This cover seals the busbars and sensing circuits of a 28-cell battery module against a 437 x 293 mm lower film. From its centre, cell terminals lie every 31 mm from x = -201.5 to 201.5, on y = ±22 and ±127; each needs a bare 18 mm circle above it for welding. The busbars are 1.5 mm high, or 2 mm at the ends of the inner lines, with gaps of 9 mm and at the least 6 mm. Each bar that joins two terminals has a cross arch between them, up to 12.9 mm wide, that must stay free. Sensing tabs 7 mm wide lap 6.5 mm onto the bars and are laser-welded later. Looped circuit arms, 17 to 30.5 mm either side of y = ±74.5, must move, and vents on those lines must blow through. Chip fuses 0.6 mm high need sealing. Four of the tabs sit on circuit pads with potted thermistors, which must lie bare. Jig pins up to 3 mm thick locate the bars and need room. Quantity: 50,000 a year.

A flat film can't seal bars 2 mm high, so this one is die-cut flat and then takes its shape in the hot press, over the parts themselves. That saves a forming tool. It is 0.2 mm polyester with heat-cured adhesive.

The walls fall at 45° to limit the stretch: about 14% across a 9 mm gap and 24% across the 6 mm ones, which need a pressing trial.

On a series bar, one slot 18 mm wide bares both weld lands. A 13 mm window lets the arch through, with only 0.15 mm to spare on each side, so the bars must be well located. Small ears leave room for jig pins.

Windows of 9 x 7.5 mm admit the tab welds, and larger ones free the circuit arms. Crossed slits over the vents let gas tear through. Each fuse gets a closed pocket with 0.4 mm of room around it.

The model, in build123d:

```python
"""Top film."""

from collections import namedtuple
from build123d import *

CELLS, CELL_PITCH, ROW_PITCH, POLE_SPAN = 14, 31, 149, 105
TERMINAL, TERMINAL_PLAY = (17, 20), 1.5  # the largest flat terminal, and how far it may lie aside
FAR, NEAR = 1, -1
ROWS = (FAR, NEAR)
ROW_Y = ROW_PITCH / 2
INNER_Y = ROW_Y - POLE_SPAN / 2
CELL_X = [(i - (CELLS - 1) / 2) * CELL_PITCH for i in range(CELLS)]
BAR_T, END_BAR_T = 1.5, 2  # the narrower bridge and outputs are thicker, for a like section
BAR_L, BAR_BACK, BAR_FRONT, BAR_R = 53, 14, 19, 2  # back and front from the terminal; the front faces the circuit
SIGHT_D, JIG_D = 4, 2.5
BAR_JIG_D = {-1: 3, 1: 2}  # front and back differ, so a turned bar does not go on the jig's pins
BAR_JIG, END_JIG = (20.5, 9.5), (6.5, 14.5)  # from the bar's middle; from the terminal
ARCH_RISE, ARCH_R = 5, 2.5  # flanks at 45 degrees, to where they would meet
BRIDGE_W = 23
OUTPUT_HEEL, OUTPUT_SHOULDER, OUTPUT_KNEE, OUTPUT_TIP = -14, 10.5, 22.5, 48  # from the terminal
LUG_W, LUG_R, LUG_BEND_R, SHOULDER_R = 27, 4, 3, 3
LUG_DROP = 15  # down to the module's output post
BOLT_D, BOLT_PITCH, BOLT_EDGE = 5.5, 14, 7.5  # ISO 273 medium holes; M5 bolts at 4 Nm on conical washers
FLEX_T = 0.2
TRUNK_W, TRUNK_END = 34, 214
JOG_FROM = -231.5
TAIL_R = 3.5
ARM_W = 6
ARM_ROOT_U = 22.5
ARM_LOW = 18.5
ARM_HIGH = 30.5
ARM_R = 1.5
PAD_W = 11
LOCATE_X, LOCATE_PITCH = (-170.5, -19, 174), 17
TAB_W, TAB_R, TAB_TO = 7, 0.8, 40
TAB_T, TAB_BEND_R = 0.3, 0.3
TAB_FROM, TAB_KNEE = 23, 32.8  # the soldered foot reaches past the tab's centre of mass
TAB_OFFSET, BRIDGE_TAB_OFFSET, OUTPUT_TAB_OFFSET = 13, -2, -4.5
SENSOR_TAPS = {FAR: (4, 13), NEAR: (3, 14)}  # counted in cells from the bridge
RIGHT_TAPS = {FAR: range(1, 12, 2), NEAR: range(2, 11, 2)}  # tabs on the output side of their arch
FUSE, FUSE_PLAY = (3.2, 1.6, 0.6), 0.4  # EIA 1206, and its room in a shut pocket of the top film
PAD_FUSE = (-1, 20.4)  # behind a sense tab's heel
TRUNK_FUSE = {1: (32, 15.5), -1: (28, 13.5)}  # by hand of arm; a sensor's pad lies bare, so its fuse is on the trunk
FILM_T = 0.2  # with adhesive
FILM_L, FILM_W, FILM_R = 437, 293, 2.5
NOTCH_DEPTH, NOTCH_FROM, NOTCH_TO = 3, 56.5, 116
LAND_D, JIG_WINDOW, ARCH_WINDOW, BRIDGE_WINDOW, ARCH_PLAY = 18, 4, 13, 14, 0.5
TAB_WINDOW, ARM_PLAY, WINDOW_R = (9, 7.5), 0.5, 1
END_JIG_WINDOW = 3.5
SLIT_L, SLIT_ACROSS, SLIT_W = 16, 6, 1
BOTTOM_SLIT_ACROSS = 12
BAR_W = BAR_BACK + BAR_FRONT
BAR_EDGE_V = POLE_SPAN / 2 - BAR_FRONT
BRIDGE_L = 2 * (INNER_Y + BAR_FRONT)
Tap = namedtuple("Tap", "row number bar_x x side hand bar_t sensor")
Stamping = namedtuple("Stamping", "t bend_r path plan holes notch", defaults=[None])


def row_taps(row):
    taps = []
    for n in range(CELLS + 1):
        if n == 0:
            bar_x, offset, hand, bar_t = CELL_X[0], BRIDGE_TAB_OFFSET, 1, END_BAR_T
        elif n == CELLS:
            bar_x, offset, hand, bar_t = CELL_X[-1], OUTPUT_TAB_OFFSET, -1, END_BAR_T
        else:
            offset = TAB_OFFSET if n in RIGHT_TAPS[row] else -TAB_OFFSET
            bar_x, hand, bar_t = CELL_X[n] - CELL_PITCH / 2, 1, BAR_T
        taps.append(Tap(row, n, bar_x, bar_x + offset, row if n % 2 else -row, hand, bar_t, n in SENSOR_TAPS[row]))
    return taps


def beside_trunk(tap, x, v=0):
    """A place on the tap's side of its trunk, with +y pointing away from the trunk."""
    return Location((x, tap.row * ROW_Y + tap.side * v), 0 if tap.side > 0 else 180)


def on_arm(tap, u, v):
    return tap.x + tap.hand * u, tap.side * v


def fuse_spot(tap):
    return TRUNK_FUSE[tap.hand] if tap.sensor else PAD_FUSE


TAPS = row_taps(FAR) + row_taps(NEAR)
BAR_PLACES = [beside_trunk(tap, tap.bar_x, POLE_SPAN / 2) for tap in TAPS if 0 < tap.number < CELLS]
FUSE_PLACES = [Pos(0, tap.row * ROW_Y) * Pos(*on_arm(tap, *fuse_spot(tap))) for tap in TAPS]
BRIDGE_PLACE = Location((CELL_X[0], 0), -90)
OUTPUT_PLACES = {row: Pos(CELL_X[-1], row * INNER_Y) for row in ROWS}


def corners(x0, x1, y0, y1, r):
    return [(x0, y0, r), (x1, y0, r), (x1, y1, r), (x0, y1, r)]


def arch_path(length, t):
    return [(-length / 2, t / 2), (-ARCH_RISE, t / 2), (0, t / 2 + ARCH_RISE), (ARCH_RISE, t / 2), (length / 2, t / 2)]


SERIES_BAR = Stamping(
    BAR_T, ARCH_R, arch_path(BAR_L, BAR_T), corners(-BAR_L / 2, BAR_L / 2, -BAR_FRONT, BAR_BACK, BAR_R),
    [(s * CELL_PITCH / 2, 0, SIGHT_D) for s in (-1, 1)] + [(s * BAR_JIG[0], s * BAR_JIG[1], d) for s, d in BAR_JIG_D.items()])
ROW_BRIDGE = Stamping(
    END_BAR_T, ARCH_R, arch_path(BRIDGE_L, END_BAR_T), corners(-BRIDGE_L / 2, BRIDGE_L / 2, -BRIDGE_W / 2, BRIDGE_W / 2, BAR_R),
    [(s * INNER_Y, 0, SIGHT_D) for s in (-1, 1)] + [(s * (INNER_Y + END_JIG[1]), END_JIG[0], JIG_D) for s in (-1, 1)])


def output_bar(row):
    high, low = END_BAR_T / 2, END_BAR_T / 2 - LUG_DROP
    path = [(OUTPUT_HEEL, high), (OUTPUT_KNEE, high), (OUTPUT_KNEE, low), (OUTPUT_TIP, low)]
    plan = [(OUTPUT_HEEL, -LUG_W / 2, BAR_R), (OUTPUT_TIP, -LUG_W / 2, LUG_R), (OUTPUT_TIP, LUG_W / 2, LUG_R),
            (OUTPUT_SHOULDER, LUG_W / 2, SHOULDER_R), (OUTPUT_SHOULDER, BAR_FRONT, BAR_R), (OUTPUT_HEEL, BAR_FRONT, BAR_R)]
    holes = [(0, 0, SIGHT_D), (END_JIG[0], row * END_JIG[1], JIG_D)]
    holes += [(OUTPUT_TIP - BOLT_EDGE, s * BOLT_PITCH / 2, BOLT_D) for s in (-1, 1)]
    return Stamping(END_BAR_T, LUG_BEND_R, path, [(x, row * y, r) for x, y, r in plan][::row], holes)


def rounded(plan):
    """The face inside corners (x, y, radius)."""
    with BuildSketch() as shape:
        Polygon(*[(x, y) for x, y, _ in plan], align=None)
        for x, y, r in plan:
            if r:
                fillet(shape.vertices().sort_by_distance((x, y, 0))[0], r)
    return shape.face()


def arm_face(tap, plan):
    return rounded([(*on_arm(tap, u, v), r) for u, v, r in plan][::tap.hand * tap.side])


def film_blank(top):
    """A film as it is cut. Both open at arms and vents; the top one at lands, arches and tabs, the bottom one at terminals."""
    with BuildSketch() as blank:
        RectangleRounded(FILM_L, FILM_W, FILM_R)
        with Locations((-FILM_L / 2, 0)), GridLocations(0, NOTCH_FROM + NOTCH_TO, 1, 2):
            RectangleRounded(2 * NOTCH_DEPTH, NOTCH_TO - NOTCH_FROM, WINDOW_R, mode=Mode.SUBTRACT)
        with Locations((END_JIG[0], 0)), GridLocations(2 * CELL_X[-1], 2 * (INNER_Y + END_JIG[1]), 2, 2):
            Circle((END_JIG_WINDOW if top else JIG_D) / 2, mode=Mode.SUBTRACT)
        with GridLocations(CELL_PITCH, ROW_PITCH, CELLS, 2):
            SlotOverall(SLIT_L, SLIT_W, mode=Mode.SUBTRACT)
            SlotOverall(SLIT_ACROSS if top else BOTTOM_SLIT_ACROSS, SLIT_W, rotation=90, mode=Mode.SUBTRACT)
        with Locations(*[(x, row * ROW_Y) for x in LOCATE_X for row in ROWS]), GridLocations(0, LOCATE_PITCH, 1, 2):
            Circle(JIG_D / 2, mode=Mode.SUBTRACT)
        windows = []
        for tap in TAPS:
            start = -PAD_W / 2 - ARM_PLAY if tap.sensor else PAD_W / 2
            window = corners(start, ARM_ROOT_U + ARM_W / 2 + ARM_PLAY, TRUNK_W / 2 - FLEX_T, ARM_HIGH + ARM_PLAY, WINDOW_R)
            windows.append(Pos(0, tap.row * ROW_Y) * arm_face(tap, window))
        add(windows, mode=Mode.SUBTRACT)
        if top:
            with Locations(*BAR_PLACES):
                SlotCenterToCenter(CELL_PITCH, LAND_D, mode=Mode.SUBTRACT)
                with PolarLocations(0, 2):
                    ear = (Vector(CELL_PITCH / 2, 0) + Vector(BAR_JIG)) / 2
                    SlotCenterPoint(ear, BAR_JIG, JIG_WINDOW, mode=Mode.SUBTRACT)
            with GridLocations(2 * CELL_X[-1], 2 * INNER_Y, 2, 2):
                Circle(LAND_D / 2, mode=Mode.SUBTRACT)
            with Locations(*BAR_PLACES), Locations((0, (BAR_BACK - BAR_FRONT) / 2)):
                Rectangle(ARCH_WINDOW, BAR_W + 2 * ARCH_PLAY, mode=Mode.SUBTRACT)
            with Locations(BRIDGE_PLACE):
                Rectangle(BRIDGE_WINDOW, BRIDGE_W + 2 * ARCH_PLAY, mode=Mode.SUBTRACT)
            with Locations(*[beside_trunk(tap, tap.x, BAR_EDGE_V + TAB_WINDOW[1] / 2) for tap in TAPS]):
                RectangleRounded(*TAB_WINDOW, WINDOW_R, mode=Mode.SUBTRACT)
        else:
            with GridLocations(CELL_PITCH, ROW_PITCH, CELLS, 2), GridLocations(0, POLE_SPAN, 1, 2):
                RectangleRounded(*[size + 2 * TERMINAL_PLAY for size in TERMINAL], WINDOW_R, mode=Mode.SUBTRACT)
    return blank.face()


def mound(plan, height):
    """The room under the top film at one part: its plan, with walls that fall away at 45 degrees."""
    with BuildPart() as room:
        with BuildSketch():
            add(rounded(plan))
            offset(amount=height, kind=Kind.INTERSECTION)
        extrude(amount=height, taper=45)
    return room.part


def layup_relief():
    """The relief of bars, circuits, tabs and fuses, which the top film follows."""
    bar = mound(SERIES_BAR.plan, BAR_T)
    trunk = mound(corners(JOG_FROM, TRUNK_END, -TRUNK_W / 2, TRUNK_W / 2, TAIL_R), FLEX_T)
    pad = mound(corners(-PAD_W / 2, PAD_W / 2, 0, TAB_KNEE, ARM_R), FLEX_T)
    root = mound(corners(-ARM_W / 2 - ARM_R, ARM_W / 2 + ARM_R, 0, ARM_LOW, ARM_R), FLEX_T)
    foot = mound(corners(-TAB_W / 2, TAB_W / 2, TAB_FROM, TAB_TO, TAB_R), FLEX_T + TAB_T)
    step = TAB_KNEE - TAB_BEND_R - TAB_T / 2
    head = {t: mound(corners(-TAB_W / 2, TAB_W / 2, step, TAB_TO, 0), t + TAB_T) for t in (BAR_T, END_BAR_T)}
    mounds = [place * bar for place in BAR_PLACES] + [BRIDGE_PLACE * mound(ROW_BRIDGE.plan, END_BAR_T)]
    for row in ROWS:
        mounds += [OUTPUT_PLACES[row] * mound(output_bar(row).plan, END_BAR_T), Pos(0, row * ROW_Y) * trunk]
    mounds += [beside_trunk(tap, tap.x) * shape for tap in TAPS for shape in (pad, foot, head[tap.bar_t])]
    mounds += [beside_trunk(tap, tap.x + tap.hand * ARM_ROOT_U) * root for tap in TAPS]
    x, y = [size / 2 + FUSE_PLAY for size in FUSE[:2]]
    fuse = mound(corners(-x, x, -y, y, FUSE_PLAY), FLEX_T + FUSE[2])
    mounds += [place * fuse for place in FUSE_PLACES]
    with BuildPart() as layup:
        Box(2 * FILM_L, 2 * FILM_W, BAR_T, align=(Align.CENTER, Align.CENTER, Align.MAX))
        add(mounds)
    return layup.part


layup = layup_relief()
with BuildPart() as film:
    extrude(film_blank(top=True), ARCH_RISE)
    add(Pos(0, 0, FILM_T) * layup, mode=Mode.INTERSECT)
    add(layup, mode=Mode.SUBTRACT)

result = film.part
```
